A thermoformed ABS cover, 2.7 mm thick, hangs on the front of a steel tower. Please design the piece that stands between the two and lets the cover be mounted from inside the tower, with nothing showing on the front.

The tower's wall is flat and 3 mm thick, with a 4.5 mm hole at each place, 74 mm from the centre line. The cover is crowned across its width only: its inside face is a cylinder of 897.3 mm radius about a vertical axis on the centre line. On the hole's axis that face must stand 12.34 mm off the wall, which also keeps the cover's trimmed rim 0.1 mm off the paint. The flat ends 91 mm from the centre line.

Six of these carry a cover of about 1 kg and take the odd knock. Indoors. Each machine has twelve, so we need 2,400 a year.

The cover is too thin to hold a screw, and a formed sheet can't have bosses moulded in. I make a separate boss of ABS rod, which can be cemented to the ABS cover.

It is 14 mm in diameter, so it stays on the tower's flat. A 4.2 x 13 mm tapping screw passes the 4.5 mm hole from inside. After the 3 mm wall it reaches 10 mm into the boss, whose 3.4 mm bore it cuts its own thread in.

At 74 mm from the centre the cover slopes by 4.7°. The outer end is sawn to that slope, so the whole face takes cement. The length on the axis is 12.31 mm, which leaves 0.03 mm for the cement. The bore runs right through, so it is a plain drilled hole, and the screw ends about 2 mm short of the cover.

CAD program (CadQuery, mm):

```python
"""Cover boss."""

from math import sqrt
import cadquery as cq

COVER_T = 2.7
COVER_RISE = 18
COVER_CROWN = 900
BOSS_D = 14
BOSS_X = 74
COVER_GAP = 0.1  # the bosses hold a cover's trimmed rim off the paint
BOSS_L = COVER_GAP + COVER_RISE - COVER_CROWN + sqrt((COVER_CROWN - COVER_T) ** 2 - BOSS_X ** 2)


def sleeve(outside, bore, length, start=0):
    return cq.Workplane("XY", origin=(0, 0, start)).circle(outside / 2).circle(bore / 2).extrude(length)


cover_plane = cq.Plane(
    origin=(0, 0, BOSS_L - 0.03),
    xDir=(COVER_CROWN, 0, -BOSS_X),
    normal=(BOSS_X, 0, COVER_CROWN),
)
above_cover = cq.Workplane(cover_plane).rect(2 * BOSS_D, 2 * BOSS_D).extrude(2 * BOSS_L)

boss = sleeve(BOSS_D, 3.4, 2 * BOSS_L).cut(above_cover)

result = boss
```
